This part carries the front idler of a rubber track and slides to tension it. Take the idler's axis as datum.

The idler has a radius of 143 mm and is 134 mm wide over its screw heads; its hub is 150 mm wide. Its axle is held at both ends by 35 mm sleeves that pass through your part. The part slides in slots in two 12 mm cheeks, 170 mm apart inside; the slots are 71.6 mm high, open at the front, and end 234 mm behind the axis. It must be able to move 20 mm forward and 60 mm back.

A tensioner pushes from behind, on the middle, through a welded block 120 mm wide. At the end of the recoil spring's stroke the push is 17.7 kN. The track runs off the idler almost level at the top and steeply down at the front, so it then also presses the idler down with 12.8 kN, which the slots bear. Expect grit and water. We build 80 a year.

Flat bar of 70 × 12 mm already fits the slots, with 0.8 mm of play above and below, so I bend a U from S355 bar and drill it in a jig. There is nothing to mill or weld on the sliding faces. The arms are 170 mm apart inside and 194 outside, and so run in the thickness of the cheeks.

The back's outer face is 172 mm behind the axis. That leaves 17 mm between idler and yoke, and 2 mm to the slots' ends with the yoke fully back. The inner bend radius is 24 mm, twice the thickness, which the bar takes without cracking.

The back is the weak place. Beside the block each arm's 8.85 kN acts over 31 mm: 274 N·m / 1,680 mm³ = 163 MPa. The sleeves go through 35.3 mm holes. Each presses on its hole with 8.85 kN backward and 6.4 kN down, together 10.9 kN: 10.9 kN / (35 × 12 mm²) = 26 MPa. The arms run on 40 mm ahead of the axle, as guide length.

CAD program (CadQuery, mm):

```python
"""Idler yoke."""

import cadquery as cq

HEAVY = 12
SLOT_PLAY = 0.3
CHEEK_GAP = 170
SLEEVE_D = 35
YOKE_NOSE = 40
YOKE_BACK = 172
YOKE_HEIGHT = 70
YOKE_BEND = 24

SLEEVE_HOLE = SLEEVE_D + SLOT_PLAY

half = CHEEK_GAP / 2 + HEAVY
length = YOKE_NOSE + YOKE_BACK

inside = (
    cq.Workplane("XY", origin=(-YOKE_NOSE, 0, 0))
    .box(length - HEAVY, CHEEK_GAP, YOKE_HEIGHT, centered=(False, True, True))
    .edges("|Z and >X")
    .fillet(YOKE_BEND)
)

result = (
    cq.Workplane("XY", origin=(-YOKE_NOSE, 0, 0))
    .box(length, 2 * half, YOKE_HEIGHT, centered=(False, True, True))
    .edges("|Z and >X")
    .fillet(YOKE_BEND + HEAVY)
    .cut(inside)
    .cut(cq.Workplane("XZ").circle(SLEEVE_HOLE / 2).extrude(half, both=True))
)
```
